- Two of these hold a face-recognition terminal on a mast, one near its foot and one near its top. Both are to be the same part.
- Datum: the mast's axis. Mast: 18 mm outside.
- Terminal: flat back 15 mm ahead of the axis, 128 mm wide, with M4 threads 26 mm either side at each clamp's mid-height.
- A hollow dowel of 9.9 mm, carrying the supply lead, runs from the terminal's back into the mast at the lower clamp's mid-height.
- An M6 knob on the left eases and tightens the grip without tools. Its neck, 13 mm across, bears on the clamp.
- Load: 50 N on the terminal's middle, so 25 N each.
- When packed, a deck lies 44 mm behind the axis.
- Outdoors by the sea. 400 a year.

A slit ring on a foot does it, milled in one piece from 6061-T6 so that bore and foot are parallel to each other.

The bore is 18.1 mm, a slip fit that closes with little movement. The ring is 26 mm outside, a wall of about 4 mm. It runs straight into a foot 68 mm wide and 6 mm thick, with 4.5 mm holes at 26 mm either side. The height of 20 mm gives the grip some length along the mast.

The 2 mm slit is at the back, away from the terminal, so that clamping doesn't bend the foot. Its ears are 20 mm across; the M6 hole is clear in the left one and tapped in the right, so the knob needs no nut. They end 20 mm behind the axis, well short of the deck.

The left ear has a spot face for the knob, 14 mm across round the M6 hole. Inside its 0.5 mm chamfer the neck's face reaches 6 mm from the screw's axis, but the ear's flat ends after 3.6 mm, and without the spot face the blend into the ring would stand about 0.5 mm proud under the face's edge. The spot face lies 0.2 mm below the flat, so that the cutter clears the whole seat. At its edge it leaves 3 mm of the ring's wall.

A 10 mm hole through the front takes the dowel, which stops the terminal dropping or turning while the knob is loose. The upper clamp has the hole too and leaves it empty, which keeps it one part. Powder coat keeps the salt off the outside. At about 0.08 mm thick it would take 0.16 mm off the bore, where the mast has only 0.1 mm of play, so the bore, the dowel's hole and the M6 thread are masked. The bare thread is greased, so that salt doesn't seize the knob.

The part in CadQuery (millimetres):

```python
"""Terminal clamp."""

import math
import cadquery as cq

MAST_D = 18
FIT = 0.1
LEAD_IN = 0.5
SLIT = 2
CLAMP_EARS = 20
CLAMP_H = 20
CLAMP_FOOT_T = 6
TERMINAL_AT = (0, -15, 1378.5)
CLAMP_SCREW_X = 26
TERMINAL_RING = 26
TERMINAL_EAR_Y = 14
INLET = 10
KNOB_SEAT = (14, 0.2)  # across, and below the ear's flat
CLEARANCE = {2.5: 2.9, 3: 3.4, 4: 4.5, 5: 5.5, 6: 6.6, 8: 9}


def upright_edges(body, x, y):
    """The edges along Z that stand at (-x, y) and (x, y)."""
    box = cq.selectors.BoxSelector((-x - 0.5, y - 0.5, -1), (x + 0.5, y + 0.5, 1))
    return body.edges("|Z").edges(box)


def clamp_screw(body, y, z, m, width=CLAMP_EARS):
    """Clear through the left ear, tapped in the right one."""
    mouth = cq.Workplane("YZ", origin=(-width / 2, y, z))
    body = body.cut(mouth.circle(CLEARANCE[m] / 2).extrude(width / 2))
    return body.cut(mouth.circle(m / 2).extrude(width))


def tube_clamp(bore, ring, ear_y, m, foot_y, screw_x, inlet, seat):
    """A slit ring on a foot."""
    edge, back = screw_x + 8, foot_y + CLAMP_FOOT_T
    r, ear, top = ring / 2, CLAMP_EARS / 2, ear_y + m / 2 + 3
    root = math.sqrt(r * r - ear * ear)
    half = math.atan2(root, ear) / 2
    mid_x, mid_y = r * math.cos(half), r * math.sin(half)

    clamp = (
        cq.Workplane("XY", origin=(0, 0, -CLAMP_H / 2))
        .moveTo(-edge, foot_y)
        .lineTo(edge, foot_y)
        .lineTo(edge, back)
        .lineTo(r, back)
        .lineTo(r, 0)
        .threePointArc((mid_x, mid_y), (ear, root))
        .lineTo(ear, top)
        .lineTo(-ear, top)
        .lineTo(-ear, root)
        .threePointArc((-mid_x, mid_y), (-r, 0))
        .lineTo(-r, back)
        .lineTo(-edge, back)
        .close()
        .extrude(CLAMP_H)
    )
    clamp = clamp.edges("|Z").edges("<X or >X").fillet(1)
    clamp = upright_edges(clamp, r, back).fillet(4.5)
    clamp = upright_edges(clamp, ear, root).fillet(6.5)

    clamp = clamp.cut(
        cq.Workplane("XY", origin=(0, 0, -CLAMP_H)).circle(bore / 2).extrude(2 * CLAMP_H)
    )
    rims = cq.selectors.BoxSelector((-1, -1, -CLAMP_H), (1, 1, CLAMP_H))
    clamp = clamp.edges("%CIRCLE").edges(rims).chamfer(LEAD_IN)

    clamp = clamp.cut(
        cq.Workplane("XY").box(SLIT, 2 * ring, 2 * CLAMP_H, centered=(True, False, True))
    )
    clamp = clamp_screw(clamp, ear_y, 0, m)

    foot = cq.Workplane("XZ", origin=(0, foot_y, 0))
    clamp = clamp.cut(
        foot.pushPoints([(-screw_x, 0), (screw_x, 0)])
        .circle(CLEARANCE[4] / 2)
        .extrude(-CLAMP_FOOT_T)
    )
    clamp = clamp.cut(foot.circle(inlet / 2).extrude(foot_y))

    # a spot face on the left ear, which clears the blend from under the knob's neck
    across, sink = seat
    return clamp.cut(
        cq.Workplane("YZ", origin=(-r, ear_y, 0))
        .circle(across / 2)
        .extrude((ring - CLAMP_EARS) / 2 + sink)
    )


result = tube_clamp(
    MAST_D + FIT,
    TERMINAL_RING,
    TERMINAL_EAR_Y,
    6,
    TERMINAL_AT[1],
    CLAMP_SCREW_X,
    INLET,
    KNOB_SEAT,
)
```
